- Takes water from a bath tap's body down to the shower hose, and houses a check valve.
- Datum: the body's axis, measuring down.
- Port: floor at 7 mm with a 7 mm hole; M14x1 thread from 8.5 to 17.2 mm; 15 mm bore for a 12.5 x 1.5 O-ring; flat seat, 22.2 mm across, at 19.3 mm.
- Check valve: push-in cartridge, 10 mm across and 12 mm long. Back pressure must not push it out.
- Cover sleeve: 22 mm outside, M20x0.75 inside, from 42 to 51 mm. It hides the hose's nut.
- Hose: G3/8 nut, 19 mm round, with a flat washer.
- 200 N sideways at the hose, 65 °C, 25 bar in test.
- Its upper part shows.
- 4,000 a year.

Three threads follow one another down the piece: M14x1 in the body, M20x0.75 for the sleeve, G3/8 for the hose. The hose thread stays free of the sleeve, so the nut can be tightened first and covered afterwards. The end at 60 mm is flat for the washer.

The check valve sits in a 10 mm bore at the top, against a shoulder where the bore narrows to 8.3 mm. A 12.6 mm nose carries it to 0.5 mm below the port's floor. The floor's hole is only 7 mm, so back pressure can't push the valve out.

That bore thins the O-ring's neck to 1.3 mm: 200 N × 41 mm ÷ 118 mm³ = 69 MPa, well within brass CW617N. The 22 mm shoulder bears on the body's flat seat. The piece is turned and chromed. An 8 mm hexagon socket in the lower end tightens it without marking the visible barrel.

The part in CadQuery (millimetres):

```python
"""Shower nipple, drawn upside down: z = 0 is the body's axis, and z grows toward the hose."""

import math

import cadquery as cq

EDGE, LEAD = 0.3, 0.6  # broken edges; lead-ins of threads and seals
SQUEEZED = 1.2
GLAND = 2.1
PORT_THREAD, PORT_SEAL_D, PORT_GAP = 14, 15, 3  # M14x1, over five turns, stronger than a nipple's neck; gap over the floor
HOSE_FLOOR = 7
HOSE_SEAT = 19.3
KEY = 8
KEY_DEPTH = 8
KEY_PILOT = 0.3
G38 = 16.66
OUTLET_D = 22
OUTLET_SEAM = 42
OUTLET_THREAD = 20
STUB_RELIEF_D, STUB_RELIEF, STUB_END = 18.8, 2, 49.5  # the nipple's thread for the sleeve
HOSE_RELIEF_D, HOSE_RELIEF, HOSE_END = 14.5, 2.5, 60  # G3/8 with a flat end for the hose's washer
CHECK_D = 10
CHECK_L = 12
CHECK_NOSE_D, CHECK_FLOAT = 12.6, 0.5  # the nipple's nose carries it up to the port's floor, which stops it against backflow
PORT_ROOT = PORT_SEAL_D - 2 * SQUEEZED
HOSE_TIP = HOSE_FLOOR + PORT_GAP
CHECK_AT = HOSE_FLOOR + CHECK_FLOAT

# Half section: radius, height
profile = [
    (CHECK_D / 2 + EDGE, CHECK_AT),
    (CHECK_NOSE_D / 2, CHECK_AT),
    (CHECK_NOSE_D / 2, HOSE_TIP),
    # A nipple's end in the body: thread, and a relief that holds the O-ring.
    (PORT_THREAD / 2 - LEAD, HOSE_TIP),
    (PORT_THREAD / 2, HOSE_TIP + LEAD),
    (PORT_THREAD / 2, HOSE_SEAT - GLAND),
    (PORT_ROOT / 2, HOSE_SEAT - GLAND),
    (PORT_ROOT / 2, HOSE_SEAT),
    (OUTLET_D / 2, HOSE_SEAT),
    (OUTLET_D / 2, OUTLET_SEAM - EDGE),
    (OUTLET_D / 2 - EDGE, OUTLET_SEAM),
    (STUB_RELIEF_D / 2, OUTLET_SEAM),
    (STUB_RELIEF_D / 2, OUTLET_SEAM + STUB_RELIEF),
    (OUTLET_THREAD / 2, OUTLET_SEAM + STUB_RELIEF),
    (OUTLET_THREAD / 2, STUB_END - EDGE),
    (OUTLET_THREAD / 2 - EDGE, STUB_END),
    (HOSE_RELIEF_D / 2, STUB_END),
    (HOSE_RELIEF_D / 2, STUB_END + HOSE_RELIEF),
    (G38 / 2, STUB_END + HOSE_RELIEF),
    (G38 / 2, HOSE_END - LEAD),
    (G38 / 2 - LEAD, HOSE_END),
    # A nipple's bore, with the key's socket at its outer end.
    ((KEY + KEY_PILOT) / 2, HOSE_END),
    ((KEY + KEY_PILOT) / 2, CHECK_AT + CHECK_L),
    (CHECK_D / 2, CHECK_AT + CHECK_L),
    (CHECK_D / 2, CHECK_AT + EDGE),
]

socket = (
    cq.Workplane("XY", origin=(0, 0, HOSE_END - KEY_DEPTH))
    .polygon(6, KEY / math.cos(math.pi / 6))
    .extrude(KEY_DEPTH)
)

nipple = (
    cq.Workplane("XZ")
    .polyline(profile)
    .close()
    .revolve(360, (0, 0), (0, 1))
    .cut(socket)
)

result = nipple
```
